A mower's plastic hood hangs inside a steel cage on four of these parts, so 1,600 are needed a year. The datum is the centre of an M6 bolt where it leaves the hood's outer face, which leans inward by 3° toward the top and ends 16 mm below the bolt; a level cage rail, 16 mm across, runs past with its axis 33 mm above and 21 mm outboard. Someone leaning on the hood may put 150 N on a single part, and sun, rain and vibration act on it for years.

The bolt and the rail lie in different planes, so an angle bracket joins them. It is laser-cut from 3 mm S235 and bent once.

The web lies flat on the hood and leans with it by 3°, so the bolt does not pull the plastic out of shape. It reaches down to the hood's edge and has a 6.6 mm hole. The foot turns outward under the rail and runs 6 mm past its axis, which gives the weld a seat along the rail's underside.

At 46 mm wide, the bracket spreads the load on the hood and gives a long weld. With 150 N on one tab, the foot bends by 150 × 21 = 3,150 N mm on a section of 69 mm³. That is 46 MPa, far below yield.

The part in CadQuery (millimetres):

```python
"""Hood tab. About its bolt hole, on the hood's outer face; the web leans with that face and the foot lies under the side rail."""

import math
import cadquery as cq

CLEAR = {3: 3.4, 4: 4.5, 5: 5.5, 6: 6.6, 8: 9, 10: 11, 12: 13.5}  # ISO 273 clearance holes
ROD_D = 16
CAGE_Y = 374
SIDE_RAIL_Z = 379
HOOD_W = 698
HOOD_FOOT = 330
HOOD_DRAFT = 3
SKIRT_OUT = 5
HOOD_BOLT_Z = 346
HOOD_TAB_T = 3
HOOD_TAB_W = 46


def sin(a):
    return math.sin(math.radians(a))


def cos(a):
    return math.cos(math.radians(a))


def tan(a):
    return math.tan(math.radians(a))


HOOD_BOLT_Y = HOOD_W / 2 + SKIRT_OUT / cos(HOOD_DRAFT) - (HOOD_BOLT_Z - HOOD_FOOT) * tan(HOOD_DRAFT)


def web(z, depth):
    """The point (y, z) of the leaning web at a depth from the hood's outer face."""
    return (depth / cos(HOOD_DRAFT) - z * tan(HOOD_DRAFT), z)


top = SIDE_RAIL_Z - ROD_D / 2 - HOOD_TAB_T / 2 - HOOD_BOLT_Z
foot_end = CAGE_Y + 6 - HOOD_BOLT_Y
end_rise = HOOD_TAB_T / 2 * sin(HOOD_DRAFT)  # the web's lower end is square to its faces
inner = web(top - HOOD_TAB_T / 2, HOOD_TAB_T)
outer = web(top + HOOD_TAB_T / 2, 0)

tab = (
    cq.Workplane("YZ")
    .polyline([
        web(-16 - end_rise, 0),
        web(-16 + end_rise, HOOD_TAB_T),
        inner,
        (foot_end, top - HOOD_TAB_T / 2),
        (foot_end, top + HOOD_TAB_T / 2),
        outer,
    ])
    .close()
    .extrude(HOOD_TAB_W / 2, both=True)
    .edges("|X").edges(cq.selectors.NearestToPointSelector((0, *inner))).fillet(HOOD_TAB_T)
    .edges("|X").edges(cq.selectors.NearestToPointSelector((0, *outer))).fillet(2 * HOOD_TAB_T)
)

bolt_hole = (
    cq.Workplane(cq.Plane((0, 0, 0), (1, 0, 0), (0, cos(HOOD_DRAFT), sin(HOOD_DRAFT))))
    .circle(CLEAR[6] / 2)
    .extrude(2 * HOOD_TAB_T, both=True)
)

result = tab.cut(bolt_hole)
```
